This part carries a robot's head and turns it 85 degrees each way. Heights count from the top of the upper neck bearing.

- **Bearings:** two sealed 6805 (25 × 37 × 7 mm, inner ring 28.8 mm across), their outer faces 45 mm apart, the second below the first. The inner rings are pressed on.
- **Drive:** a plastic gear with a 28 mm bore lies from 0.5 to 18 mm above the datum, clear of the bearing's outer ring. It gives up to 3 N m and may be cross-drilled.
- **Head:** its 3 mm steel frame lies on the part's top face at 119 mm and may be drilled.
- **Leads:** two, of 3 and 3.5 mm, pass up the middle through a push-in bush made for a 16 mm hole.

The head weighs 1.6 kg. A visitor may push it sideways with 20 N, up to 348 mm above the datum. Build quantity is 120 a year.

Everything here is round and on one axis, so it is turned from aluminium bar, with a 16 mm bore right through for the bush and leads.

The journals are 25.01 mm for a press fit. Between them the shaft drops to 24.6 mm for 30 mm, so the upper ring, once past the lower journal, slides freely until its last few millimetres. That ring stops against the 27.96 mm gear seat, which stays inside the 28.8 mm ring and off the seal. A circlip groove below the lower bearing keeps the head from being lifted out.

Above the gear the diameter steps to 35 mm. The step locates the gear, and the top face takes four M4 threads on a 25.5 mm circle, with 2.75 mm of metal on both sides. A 4 mm cross hole takes the gear's two pins: 3 N m at 14 mm is 107 N each.

The push bends the relieved part by up to 7 N m: 7,000/1,200 mm³ = 6 MPa.

The model, in build123d:

```python
"""Spindle. z = 0 rests on the upper bearing."""

import math
from build123d import *

PITCH = {3: 0.5, 4: 0.7, 5: 0.8, 6: 1, 8: 1.25}
BEARING_D = 25
JOURNAL = 25.01
RELIEF_D, RELIEF_L = 24.6, 30
HOUSING_L = 45
SPINDLE_D, SPINDLE_BORE, SPINDLE_TOP, SPINDLE_SEAT, SPINDLE_END, SPINDLE_RING, SPINDLE_TAP = 35, 16, 119, 28, 4, 25.5, 10
CLIP_GROOVE = 23.9
CLIP_SLOT = 1.3
GEAR_H = 18
GEAR_SET = 5
GEAR_PIN = 4
UP = (Align.CENTER, Align.CENTER, Align.MIN)
DOWN = (Align.CENTER, Align.CENTER, Align.MAX)
CUT = Mode.SUBTRACT
LEFTWARD = Rot(0, 90, 0)


def polar(r, angle):
    """A point at an angle from -y, toward +x."""
    return r * math.sin(math.radians(angle)), -r * math.cos(math.radians(angle))


def ring(d, count, start=0):
    return [polar(d / 2, start + 360 * k / count) for k in range(count)]


def holes(places, d, reach):
    """Round holes along z at these places, `reach` to either side of them."""
    with Locations(*places):
        Cylinder(d / 2, 2 * reach, mode=CUT)


def tapped(places, d, depth):
    """Blind threads down from these places, drilled three pitches deeper."""
    with Locations(*places):
        Cylinder(d / 2, depth, align=DOWN, mode=CUT)
        Cylinder((d - PITCH[d]) / 2, depth + 3 * PITCH[d], align=DOWN, mode=CUT)


SPINDLE_HOLES = ring(SPINDLE_RING, 4, 45)

with BuildPart() as spindle:
    with Locations((0, 0, GEAR_H)):
        Cylinder(SPINDLE_D / 2, SPINDLE_TOP - GEAR_H, align=UP)
    Cylinder(SPINDLE_SEAT / 2 - 0.02, GEAR_H, align=UP)
    Cylinder(JOURNAL / 2, HOUSING_L + SPINDLE_END, align=DOWN)
    for level in (0, -1):
        chamfer(spindle.edges().filter_by(GeomType.CIRCLE).group_by(Axis.Z)[level], 0.5)
    with BuildSketch(Plane.XY.offset(-HOUSING_L)):
        Circle(BEARING_D)
        Circle(CLIP_GROOVE / 2, mode=CUT)
    extrude(amount=-CLIP_SLOT, mode=CUT)
    with BuildSketch(Plane.XY.offset(-HOUSING_L / 2)):
        Circle(BEARING_D)
        Circle(RELIEF_D / 2, mode=CUT)
    extrude(amount=RELIEF_L / 2, both=True, mode=CUT)
    holes([(0, 0)], SPINDLE_BORE, SPINDLE_TOP)
    tapped([(x, y, SPINDLE_TOP) for x, y in SPINDLE_HOLES], 4, SPINDLE_TAP)
    holes([Pos(0, 0, GEAR_SET) * LEFTWARD], GEAR_PIN, SPINDLE_SEAT)

result = spindle.part
```
